- Covers the fan on top of an upright motor, keeps fingers out and turns the air down along the motor's fins.
- Datum: its lower edge, which overlaps the finned frame by 20 mm. The fins there reach 259 mm radius.
- Fan: 380 mm across, its top at +197 mm; it draws air from above.
- Four posts at 45° to the pipe's line take M8 screws at +45 mm; their faces stand at 264 mm radius, leaning inward by 4°.
- Two grease fittings pass through the side: 13 mm hexagon at +80 mm, 345° round; 19 mm hexagon at +46 mm, 105° round (anticlockwise from the inlet, seen from above).
- Damp plant rooms; 1,500 a year.

A deep round hood at 1,500 a year is a drawn part. I take 1.5 mm DC01, which draws well and costs little, and paint it black against the damp.

The skirt is 546 mm outside. Its inside stands 12 mm off the fins, and the air leaves through that ring. The wall leans in as it rises and turns into the flat top through a 90 mm radius, which guides the air round. The top is at 250 mm, some 51 mm above the fan.

The grille fills a circle of 304 mm with slots 6 mm wide at 9.5 mm pitch, about 0.04 m² open. Bars break up the long slots. With the fan 51 mm below, a finger cannot reach it.

Four panels, sunk 3 mm, lie over the posts. They stiffen the large wall and give the screws their seats. The holes for the grease fittings are 6 mm wider than the hexagons.

CAD program (CadQuery, mm):

```python
"""Fan cover."""

import math
import cadquery as cq

CLEARANCE = {4: 4.5, 5: 5.5, 6: 6.6, 8: 9, 10: 11, 12: 13.5, 20: 22}
FRAME_Z = 1522
FRAME_L = 480
SHIELD_Z = FRAME_Z + FRAME_L
TOP_GREASE_ANGLE = 345
TOP_GREASE_Z = 60
RELIEF_ANGLE = 105
RELIEF_Z = 26
GREASE_TUBE = (10, 13, 45, 4)
RELIEF_TUBE = (16, 19, 50, 11)
COVER_Z = 1982
COVER_H = 250
COVER_R = 273
COVER_T = 1.5
COVER_SCREW_Z = 2027
COVER_LINE = [(COVER_R, 0), (COVER_R, 24, 5), (269.5, 30, 5), (260, 171, 20), (212, COVER_H, 90), (0, COVER_H)]
PANEL_DEPTH, PANEL_EDGE, PANEL_TOP_R = 3, 121, 206
GRILLE_R, GRILLE_SLOT, GRILLE_PITCH, GRILLE_BAR = 152, 6, 9.5, 6


def beside(line, gap):
    """The line that runs this far to the left of another."""
    ways = [(cq.Vector(*b[:2]) - cq.Vector(*a[:2])).normalized() for a, b in zip(line, line[1:])]
    points = []
    for (x, y, *radius), before, after in zip(line, [ways[0], *ways], [*ways, ways[-1]]):
        mitre = (before + after) * (gap / (1 + before.dot(after)))
        points.append((x - mitre.y, y + mitre.x, *[r - gap * math.copysign(1, before.cross(after).z) for r in radius]))
    return points


def radius_at(line, z):
    for (r0, z0, *_), (r1, z1, *_) in zip(line, line[1:]):
        if z <= z1:
            return r0 + (r1 - r0) * (z - z0) / (z1 - z0)


def turned(line):
    """The solid within a line from the base to the axis, its inner corners rounded."""
    spots = [cq.Vector(*point[:2]) for point in line]
    profile = cq.Workplane("XZ").lineTo(spots[0].x, spots[0].y)
    for before, spot, after, (_, _, radius) in zip(spots, spots[1:], spots[2:], line[1:]):
        back, ahead = (before - spot).normalized(), (after - spot).normalized()
        half = back.getAngle(ahead) / 2
        reach, bow = radius / math.tan(half), radius / math.sin(half) - radius
        start, end = spot + back * reach, spot + ahead * reach
        middle = spot + (back + ahead).normalized() * bow
        profile = profile.lineTo(start.x, start.y).threePointArc((middle.x, middle.y), (end.x, end.y))
    return profile.lineTo(spots[-1].x, spots[-1].y).close().revolve()


def panel_line(wall=0):
    """The rim's band, and the floor of the cover's four sunk panels."""
    (rim, low), (_, band, bend), *_ = COVER_LINE
    return beside([(rim, low), (rim, band - 1, bend), *beside(COVER_LINE, PANEL_DEPTH)[2:]], wall)


def cover_form(wall):
    """All within the cover's outside, less this wall."""
    edge = PANEL_EDGE - wall
    panels = (
        cq.Workplane("XY")
        .rect(COVER_R + edge, COVER_R + edge, forConstruction=True)
        .vertices()
        .rect(COVER_R - edge, COVER_R - edge)
        .extrude(COVER_H)
        .cut(cq.Workplane("XY").circle(PANEL_TOP_R - wall).extrude(COVER_H))
    )
    return turned(beside(COVER_LINE, wall)).cut(panels).union(turned(panel_line(wall)))


def grille():
    """Rows of slots, each parted by a bar in the middle and, where it is long, by two more."""
    rows = int(GRILLE_R / GRILLE_PITCH) - 1
    slots = cq.Workplane("XY", origin=(0, 0, COVER_H))
    for y in (k * GRILLE_PITCH for k in range(-rows, rows + 1)):
        half = math.sqrt(GRILLE_R**2 - y**2)
        bars = (0, GRILLE_R / 2, half) if half > 0.65 * GRILLE_R else (0, half)
        for start, end in zip(bars, bars[1:]):
            middle = (start + end) / 2
            slots = slots.pushPoints([(middle, y), (-middle, y)]).slot2D(end - start - GRILLE_BAR, GRILLE_SLOT)
    return slots.extrude(-2 * COVER_T)


def wall_hole(angle, r, z, d, slope=0):
    """A drill through the wall, square to a wall whose radius grows by this slope."""
    a = math.radians(angle)
    plane = cq.Plane(
        origin=(r * math.cos(a), r * math.sin(a), z),
        xDir=(-math.sin(a), math.cos(a), 0),
        normal=(math.cos(a), math.sin(a), -slope),
    )
    return cq.Workplane(plane).circle(d / 2).extrude(2 * COVER_T, both=True)


cover = cover_form(0).cut(cover_form(COVER_T))

# For the four screws, on the posts of the top shield
line, z = panel_line(COVER_T), COVER_SCREW_Z - COVER_Z
slope = radius_at(line, z + 1) - radius_at(line, z)
for angle in (45, 135, 225, 315):
    cover = cover.cut(wall_hole(angle, radius_at(line, z), z, CLEARANCE[8], slope))

# For the two grease tubes
for angle, height, (_, flats, *_) in ((TOP_GREASE_ANGLE, TOP_GREASE_Z, GREASE_TUBE), (RELIEF_ANGLE, RELIEF_Z, RELIEF_TUBE)):
    z = SHIELD_Z + height - COVER_Z
    cover = cover.cut(wall_hole(angle, radius_at(COVER_LINE, z), z, flats + 6))

result = cover.cut(grille())
```
